To put out the arc of a 690 V breaker, each arc chute holds a row of 13 identical plates, 6.5 mm apart, which must draw the arc in and cut it into short lengths; 78,000 are needed a year. A plate stands between two insulating walls, 86 mm apart inside and 2.5 mm thick, in slots 2 mm wide and 23.9 mm high; the chamber's own wall is 7 mm outside each wall's inner face and must keep the pack from spreading. Measured from the slots' lower ends, a baffle lies 36 mm above, and the opening contacts' horns, 16 mm wide in the middle, sweep along the row up to about 8 mm below.

The arc has to be pulled in, so the plate is magnetic: 2 mm DC01, which leaves 4.5 mm of air to the next one. At 78,000 a year it is stamped from strip, and zinc plated against rust. Strip varies by about 0.1 mm and the zinc adds to it, so many plates would not enter slots of 2 mm: the walls' designer is asked to cut them 2.2 mm wide.

A V-shaped notch opens 44 mm wide at the lower edge and narrows to 6 mm over 30 mm of height. Steel on both sides of the arc draws it up toward the narrow end. The lower edge lies 14 mm below the slots, so the horns pass inside the notch. At their highest point it is still more than 35 mm wide, about 10 mm clear on each side.

The plate is 86 x 48 mm and ends 2 mm under the baffle. Its tabs are 24 mm high, 0.1 mm more than the slots, so they are pressed in and hold the pack together. They reach 6 mm out, 3.5 mm beyond the walls. Once the chute is in place, a wall can move out only 4.5 mm before it meets the chamber. Tabs of 5.5 mm would keep it on a centred plate, but such a plate could slide 1.5 mm aside before its tab met the chamber. Its other tab would then reach only 4 mm out, and the chamber alone would let that wall slip off by 0.5 mm. With tabs of 6 mm a plate can slide only 1 mm, which leaves 5 mm of tab against the wall's 4.5 mm.

CAD program (CadQuery, mm):

```python
"""Splitter. Its notch draws the arc up between the plates.

z points up, and the slots' lower ends lie at z = 330; x runs from the plate's middle.
"""

import cadquery as cq

SIDES = (-1, 1)
SPLITTER_T = 2
SPLITTER_HALF = 43
SPLITTER_TAB = (330, 354)
CHUTE_T = 2.5
SPLITTER_Z = (316, 364)


def splitter_tabs():
    """So long that the walls stay on even a plate that has slid aside in the chamber."""
    return (
        cq.Workplane("XZ")
        .pushPoints([(s * SPLITTER_HALF, sum(SPLITTER_TAB) / 2) for s in SIDES])
        .rect(2 * (CHUTE_T + 3.5), SPLITTER_TAB[1] - SPLITTER_TAB[0])
        .extrude(-SPLITTER_T)
    )


low, high = SPLITTER_Z
half = [(3, 346), (22, low), (SPLITTER_HALF, low), (SPLITTER_HALF, high)]
splitter = (
    cq.Workplane("XZ")
    .polyline(half + [(-x, z) for x, z in half[::-1]])
    .close()
    .extrude(-SPLITTER_T)
    .edges("|Y")
    .fillet(2)
    .union(splitter_tabs())
)

result = splitter
```
